This is the fixed body of a car engine's belt tensioner. Positions are in mm from the pivot axis, seen from the engine; depths run back from a plane 1.5 mm behind the engine's pads.

- Engine: M8 bolts at (-44.5, -14.5), (-67, -44), (-24, -54.5); heads at depths 46, 24, 24.
- Pivot shaft: 20 mm, pressed in from depth 18 to 5. Its 11.8 mm end is spread at the front.
- Torsion spring: 55 mm outside, in a 58 mm support that starts at depth 4.5. The wire's end pushes 1.9 kN at 60 degrees.
- Damper: M8 bolt from behind at (-116, -46), seat at depth 21, pull 1.12 kN, 46 degrees upward to the right.
- Swinging arm: hub 67 mm across, face at depth 19.8. Its stop lug, 15 degrees wide, at radii 33 to 39.5 and down to depth 12.8, may sweep from 227 to 272 degrees.
- Locking pin: 5 mm, radius 37, at 218 degrees.
- The belt passes 40 mm from the pivot, upper right.
- -40 to 120 C; 100,000 a year.

One body has to join a spring cup, three bolt bosses and a far anchor, 100,000 times a year. That suits pressure die casting in aluminium A380, with 2 degrees of draft and 0.5 mm of stock on the machined seats.

The cup is 70 mm across, which leaves the belt 5 mm. A block on its floor takes the spring's end. The shaft's bore stops at depth 5, so the shaft has a shoulder to press against, and a countersunk 12 mm hole leads on to the front for its riveted end.

The damper's line of pull passes 34 mm from the engine bolt next to the leg: 1.12 kN x 34 mm = 38 Nm. The leg is therefore a ribbed beam, and its back runs level with the damper's boss before it falls away. Its core is short and round-ended, to avoid a sharp corner there.

An arc pocket 45 degrees long takes the 15 degree lug and so gives 30 degrees of travel. The pin's socket is cored at 5.8 mm. The main pocket at the front leaves a floor as thin as 3 mm.

The part in CadQuery (millimetres):

```python
"""Bracket, built about the pivot axis with +Z toward the engine: a depth d lies at Z = -d."""

from math import atan2, cos, degrees, radians, sin, tan
import cadquery as cq

ARM_ANGLE = 76
LEG = (-116, -46)
STRUT_DEPTH = 27.5
TRAVEL = 30
DRAFT, WALL, STOCK, EDGE = 2, 3.5, 0.5, 0.8
CHAMBER_R, BOSS_ROOT_R, CUP_FLOOR = 29.3, 17.5, 4.5  # spring chamber at its floor, and its depth
ABUTMENT_L, ABUTMENT_H = 7.5, 6.5  # block that the spring's end butts on
STOP_INNER, STOP_OUTER, STOP_START, STOP_SPAN, STOP_H, STOP_PLAY = 33, 39.5, 181, 15, 7, 0.6  # lug opposite the pulley, in an arc pocket of the bracket
LOCK_R, LOCK_ANGLE, LOCK_LIFT = 37, 170, 28  # at this lift the fitter's 5 mm pin goes through the arm into the bracket
LOCK_SOCKET = 5.8
LOCK_FLOOR = 9
CORED_M8 = 5.5
CORED_MOUNT = 6.4
CUP_R, CUP_DEPTH = 35, 19
MOUNTS = [(-44.5, -14.5), (-67, -44), (-24, -54.5)]
MOUNT_DEPTHS = [46, 24, 24]  # one long and two short engine bolts
MOUNT_HOLE, MOUNT_SINK, MOUNT_R, MOUNT_PROUD = 9, 0.4, 9.3, 1.5  # ISO 273 medium holes for M8
LEG_R, LEG_FRONT = 10.5, 5.5
TENON_HOLE = 12
TENON_SINK = 2.3
SEAT_BOSS_R, SEAT_FLOOR, SEAT_DEPTH, SEAT_SINK = 15.5, 5, 18, 0.5
CUP_MARK, CUP_MARK_D, RIB_PAD, RIB_PAD_R = (-13, 17.5), 8, (-4.5, -44.5), 2.5  # where the die's ejectors push
POCKET_FLOOR, LEDGE_DEPTH, SIDE_POCKET_FLOOR = 16, 12.5, 10
BLOCK = [(-8, 30, 0), (-15, 37.2, 2), (-27, 31.3, 2), (-29, 19, 0)]
WEB = [(-22, 25.5, 0), (-30.8, 20.3, 2), (-42, -2.5, 15), (-51.5, -7.3, 10), (-59.5, -19.5, 30), (-76, -31.5, 45), (-116, -35.7, 0), (-112.5, -55, 0),
       (-103, -50.5, 20), (-82, -50.5, 80), (-26, -61, 0), (-16.5, -60.5, 0), (8.5, -36.8, 20), (20, -28, 0)]
MAIN_POCKET = [(-50, -13.5, 0), (-60.5, -25, 25), (-71, -32.5, 0), (-66, -49.5, 0), (-26, -57.5, 0), (-21, -49, 0), (-39, -14, 0)]
LEDGE = [(-53.5, -14.5, 0), (-63.5, -26, 0), (-27.5, -32, 0), (-35, -14, 0)]
LEG_POCKET = [(-74, -33.3, 0), (-86, -36.2, 40), (-112, -39, 0), (-112, -48, 0), (-82, -47.5, 60), (-69, -49.5, 0)]
LEG_CORE, LEG_CORE_R = [(-97, -41), (-107, -41), (-107, -47), (-97, -47)], 2.9  # short and round-ended, since the strut twists the leg
LEG_PAD_RAMP = (-100, -88)  # the leg's back runs level with the strut boss, then falls to the web
SIDE_POCKET = [(-25.5, -33, 0), (-15, -55, 0), (6, -35, 0)]
TIP_BEVEL = [(-126, -49.5), (-102, -35.5)]
LEG_FALL, LEG_RAMP = (-86, -106), -91
BLOCK_CORE = (35.2, 118, 11, 4.2)  # arc slots that core thick places: radius, start, span, width
WEB_CORE, TRACK_CORE = (35, 186, 20, 4.2), (35.5, 231.5, 3.5, 4.2)
WALL_ANGLE = 40
WALL_EDGE = [(-103, CUP_DEPTH), (-81, 35, 30), (-55, MOUNT_DEPTHS[0], 20), (-34, MOUNT_DEPTHS[0], 3), (-24, 32.5), (-20, CUP_DEPTH)]
WALL_ROOM = [(30, 11, 3), (-29, 11, 3), (-38.2, 0, 5), (-40.5, -7.5, 3), (-48, -11, 3), (-57, -22.3, 30), (-75, -34.3, 45), (-135, -40, 3), (-135, -75, 3), (30, -75, 3)]
HUB_R = 33.5
SHAFT_D = 20
SPRING_ANGLE = 60
SUPPORT_T = 1.2
SUPPORT_BORE_R = 19
SLEEVE_L = 13
STRUT_BOLT_D = 8


def polar(r, angle):
    return r * cos(radians(angle)), r * sin(radians(angle))


LEG_BACK = STRUT_DEPTH - SLEEVE_L / 2
BRACKET_LOCK = polar(LOCK_R, ARM_ANGLE + LOCK_ANGLE - LOCK_LIFT)
SLOPE = tan(radians(DRAFT))


def outline(corners):
    """A polygon of corners (x, y) or (x, y, radius)."""
    face = cq.Face.makeFromWires(cq.Wire.makePolygon([cq.Vector(*c[:2]) for c in corners], close=True))
    for x, y, r in (c for c in corners if len(c) > 2 and c[2]):
        corner = min(face.Vertices(), key=lambda v: (v.Center() - cq.Vector(x, y)).Length)
        face = face.fillet2D(r, [corner])
    return face


def disc(r, at=(0, 0)):
    return cq.Face.makeFromWires(cq.Wire.makeCircle(r, cq.Vector(*at), cq.Vector(0, 0, 1)))


def sector(inner, outer, start, span):
    wedge = outline([(0, 0), polar(2 * outer, start), polar(2 * outer, start + span)])
    return disc(outer).cut(disc(inner)).intersect(wedge)


def arc_slot(radius, start, span, width):
    path = cq.Wire.assembleEdges([cq.Edge.makeCircle(radius, angle1=start, angle2=start + span)])
    return cq.Face.makeFromWires(path.offset2D(width / 2)[0])


def rounded(shape, r):
    """The outline with its outer corners rounded, or its inner ones if r is negative."""
    return cq.Compound.makeCompound(
        [cq.Face.makeFromWires(f.outerWire().offset2D(-r)[0].offset2D(r)[0]) for f in shape.Faces()]
    )


def prism(shape, start, end, nose=0, draft=DRAFT):
    """A drafted body that narrows from one depth to the other, where its edge has the radius nose."""
    faces = shape.moved(cq.Location((0, 0, -start))).Faces()
    body = cq.Workplane().newObject(faces).extrude(start - end, taper=draft)
    if nose:
        body = body.faces(">Z" if end < start else "<Z").edges().fillet(nose)
    return body


def upright(profile):
    """The outline of a profile, stood up in the XZ plane."""
    return cq.Workplane("XZ").newObject([outline(profile).moved(cq.Location(cq.Plane.XZ()))])


def across(profile):
    """A profile of (x, depth), drawn right through a casting."""
    return upright([(x, -depth, *r) for x, depth, *r in profile]).extrude(100, both=True)


def revolved(profile):
    return upright(profile).revolve(360, (0, 0, 0), (0, 1, 0))


def cored(at, d, front, parting, back):
    """The room of two tapered core pins that meet at the parting."""
    return [prism(disc(d / 2 + abs(end - parting) * SLOPE, at), end, parting) for end in (front, back)]


def chamber(floor, mouth, boss_r, boss_end):
    """The spring's room in a casting, round a boss that rises from its floor to boss_end."""
    wide = CHAMBER_R + (mouth - floor) * SLOPE
    return revolved([(0, -mouth), (0, -boss_end), (boss_r, -boss_end), (BOSS_ROOT_R, -floor, 1.5), (CHAMBER_R, -floor, 1), (wide, -mouth)])


def bore(at, d, front, back, mouth=0):
    """A drilled hole, countersunk by mouth at its front."""
    sink = [(d / 2, -front - mouth), (d / 2 + mouth, -front)] if mouth else [(d / 2, -front)]
    return revolved([(0, -front), (0, -back), (d / 2, -back), *sink]).translate((*at, 0))


def abutment():
    """The block on the chamber's floor, which the wire's end meets on the X axis."""
    foot = SUPPORT_T * SLOPE + 0.04
    plan = outline([(SUPPORT_BORE_R, foot, 1), (CHAMBER_R + 1.5, foot), (CHAMBER_R + 1.5, -ABUTMENT_L), (SUPPORT_BORE_R, -ABUTMENT_L, 1)])
    return prism(plan, CUP_FLOOR, CUP_FLOOR + ABUTMENT_H)


def cast_bracket():
    bosses = [disc(MOUNT_R, at) for at in MOUNTS]
    plan = rounded(disc(CUP_R).fuse(outline(BLOCK), outline(WEB), *bosses, disc(LEG_R, LEG)).clean(), -1)
    lands = [disc(MOUNT_R - 0.5, at) for at in MOUNTS] + [disc(LEG_R - 1, LEG), disc(RIB_PAD_R, RIB_PAD)]
    main_pocket, leg_pocket, side_pocket = (
        rounded(outline(corners).cut(*lands).clean(), 1.8) for corners in (MAIN_POCKET, LEG_POCKET, SIDE_POCKET)
    )
    (x0, y0), (x1, y1), tip = *TIP_BEVEL, LEG[0] - 2 * LEG_R
    ramp = across([(tip, LEG_FRONT + 0.5), (LEG_FALL[1], LEG_FRONT + 0.5, 10), (LEG_RAMP, POCKET_FLOOR + 0.5, 15),
                   (LEG_FALL[0] + 2, POCKET_FLOOR + 0.5), (LEG_FALL[0] + 2, 2 * CUP_DEPTH), (tip, 2 * CUP_DEPTH)])
    bracket = prism(plan, CUP_DEPTH, 0, EDGE)

    # deep wall, long and short bolt bosses, strut boss
    wall = (
        prism(plan, CUP_DEPTH, MOUNT_DEPTHS[0])
        .intersect(across(WALL_EDGE).rotate((0, 0, 0), (0, 0, 1), WALL_ANGLE))
        .cut(prism(outline(WALL_ROOM), MOUNT_DEPTHS[0], CUP_DEPTH, 0.6))
        .cut(prism(disc(HUB_R + 1.7), MOUNT_DEPTHS[0], CUP_DEPTH))
    )
    bracket = bracket.union(wall)
    for boss, depth in zip(bosses, MOUNT_DEPTHS):
        bracket = bracket.union(prism(boss, CUP_DEPTH, depth + STOCK))
        bracket = bracket.union(prism(boss, CUP_DEPTH, -MOUNT_PROUD - STOCK))
    bracket = bracket.union(prism(disc(LEG_R, LEG), CUP_DEPTH, LEG_BACK + STOCK))
    leg_pad = across([(LEG[0], CUP_DEPTH), (LEG[0], LEG_BACK), (LEG_PAD_RAMP[0], LEG_BACK, 20), (LEG_PAD_RAMP[1], CUP_DEPTH)])
    bracket = bracket.union(prism(plan, CUP_DEPTH, LEG_BACK).intersect(leg_pad))

    # pockets between the ribs
    bracket = (
        bracket.cut(prism(main_pocket, 0, POCKET_FLOOR, 1))
        .cut(prism(side_pocket, 0, SIDE_POCKET_FLOOR, 1))
        .cut(prism(leg_pocket, 0, POCKET_FLOOR, 1).cut(ramp))
        .union(prism(outline(LEDGE), POCKET_FLOOR, LEDGE_DEPTH, draft=25))
        .cut(prism(disc(CUP_MARK_D / 2, CUP_MARK), 0, 0.2, draft=10))
    )

    # the leg falls toward its bevelled tip
    bevel = (
        cq.Workplane()
        .box(40, 30, 20, centered=(False, True, False))
        .rotate((0, 0, 0), (1, 0, 0), -45)
        .rotate((0, 0, 0), (0, 0, 1), degrees(atan2(y1 - y0, x1 - x0)))
        .translate((x0, y0, -LEG_FRONT))
    )
    bracket = bracket.cut(across([(LEG_FALL[0], 0), (LEG_FALL[1], LEG_FRONT), (tip, LEG_FRONT), (tip, 0)])).cut(bevel)

    # spring chamber with shaft boss, abutment, stop pocket and lock hole
    track = sector(STOP_INNER - STOP_PLAY, STOP_OUTER + STOP_PLAY, ARM_ANGLE + STOP_START - TRAVEL, STOP_SPAN + TRAVEL)
    bracket = (
        bracket.cut(chamber(CUP_FLOOR, CUP_DEPTH, SEAT_BOSS_R, SEAT_DEPTH + STOCK))
        .union(abutment().rotate((0, 0, 0), (0, 0, 1), SPRING_ANGLE))
        .cut(prism(track, CUP_DEPTH, CUP_DEPTH - STOP_H))
        .cut(prism(disc(LOCK_SOCKET / 2, BRACKET_LOCK), CUP_DEPTH, LOCK_FLOOR, 0.8))
    )

    # cores
    for slot in (BLOCK_CORE, WEB_CORE, TRACK_CORE):
        bracket = bracket.cut(prism(arc_slot(*slot), CUP_DEPTH, WALL, 0.8))
    leg_core = prism(rounded(outline(LEG_CORE), LEG_CORE_R), LEG_BACK + STOCK, LEG_FRONT)
    bracket = (
        bracket.cut(leg_core.intersect(ramp.translate((0, 0, -WALL))))
        .cut(prism(disc(TENON_HOLE / 2 - 0.4), 0, SEAT_FLOOR - 1))
        .cut(prism(disc(SHAFT_D / 2 - 0.3), SEAT_DEPTH + STOCK, SEAT_FLOOR + STOCK, 0.8))
    )
    for pin in cored(LEG, CORED_M8, LEG_FRONT, CUP_DEPTH, LEG_BACK + STOCK):
        bracket = bracket.cut(pin)
    for at, depth in zip(MOUNTS, MOUNT_DEPTHS):
        for pin in cored(at, CORED_MOUNT, -MOUNT_PROUD - STOCK, CUP_DEPTH, depth + STOCK):
            bracket = bracket.cut(pin)
    return bracket


bracket = cast_bracket()
for at, depth in zip(MOUNTS, MOUNT_DEPTHS):
    bracket = (
        bracket.cut(bore(at, 2 * MOUNT_R + 1, -MOUNT_PROUD - STOCK, -MOUNT_PROUD))
        .cut(bore(at, 2 * MOUNT_R + 1, depth, depth + STOCK))
        .cut(bore(at, MOUNT_HOLE, -MOUNT_PROUD, depth, MOUNT_SINK))
    )
result = (
    bracket.cut(bore((0, 0), 2 * SEAT_BOSS_R + 2, SEAT_DEPTH, SEAT_DEPTH + STOCK))
    .cut(bore((0, 0), TENON_HOLE, 0, SEAT_DEPTH, TENON_SINK))
    .cut(bore((0, 0), SHAFT_D, SEAT_FLOOR, SEAT_DEPTH))  # H7
    .cut(prism(disc(SHAFT_D / 2 + SEAT_SINK), SEAT_DEPTH, SEAT_DEPTH - 1, draft=45))
    .cut(bore(LEG, 2 * LEG_R + 1, LEG_BACK, LEG_BACK + STOCK))
    .cut(bore(LEG, STRUT_BOLT_D, 0, LEG_BACK))  # M8
)
```
